Two drain unions leave the front of an etching machine's base. Their holes in the base wall are wide, so that the pipes behind can find their own place. This part centres both unions and takes the push when someone fits a hose.

- Datum: the floor, and a vertical line midway between the unions.
- Union axes: 45 mm to each side, 61 mm up.
- Each union has a 29 mm body that passes through, and a 36 mm shoulder that bears on the front.
- The PVC base wall behind is flat, 10 mm thick and 120 mm high, with 32 mm holes on the same axes.
- Free width: 190 mm to each side. It must not touch the floor.
- Push on one union: 100 N.
- Splashes of ferric chloride. It is fitted before the unions are cemented.
- Yearly need: 30.

The push sets little here. The shoulder bears on a ring of π/4 x (36² - 29.1²) = 353 mm², so 100 N gives 0.28 MPa, and the base wall backs the plate. What counts is the position of the holes.

I rout the plate from 10 mm PVC, which stands the splashes. Both 29.1 mm holes are cut in one set-up, so their 90 mm spacing does not depend on the pipes behind. They leave 0.1 mm round the bodies in all, where the wall leaves 3 mm.

The plate is 156 mm wide and reaches from 1 to 120 mm above the floor, clear of the ground and level with the wall's top. Four M5 screws stand 60 mm to each side and 42 mm above and below the union axes, outside the reach of the shoulders. The corners are rounded to 6 mm.

The model, in CadQuery:

```python
"""Drain plate, seen from the front: x to the right, y up from the floor, z forward from the base wall.

The line midway between the unions is at x = 462.5, half the base's length.
"""

import cadquery as cq


def grid(us, vs):
    return [(u, v) for u in us for v in vs]


def about(middle, half):
    return middle - half, middle + half


T = 10
CLEAR = {3: 3.4, 4: 4.5, 5: 5.5, 6: 6.6}  # holes for screws
LENGTH = 925
PLINTH_H = 120
CENTRE = LENGTH / 2
DRAIN_Z = 61
DRAIN_OUT_X = about(CENTRE, 45)
DRAIN_PLATE = (*about(CENTRE, 78), 1, PLINTH_H)
DRAIN_SCREWS = grid(about(CENTRE, 60), about(DRAIN_Z, 42))
VP16_SOCKET_D = 29
CEMENT = 0.1

u0, u1, v0, v1 = DRAIN_PLATE
r = 6

result = (
    cq.Workplane("XY")
    .center((u0 + u1) / 2, (v0 + v1) / 2)
    .rect(u1 - u0, v1 - v0)
    .extrude(T)
    .edges("|Z")
    .fillet(r)
)

drilled = [(VP16_SOCKET_D + CEMENT, grid(DRAIN_OUT_X, [DRAIN_Z])), (CLEAR[5], DRAIN_SCREWS)]
for d, points in drilled:
    result = result.cut(cq.Workplane("XY").pushPoints(points).circle(d / 2).extrude(T))
```
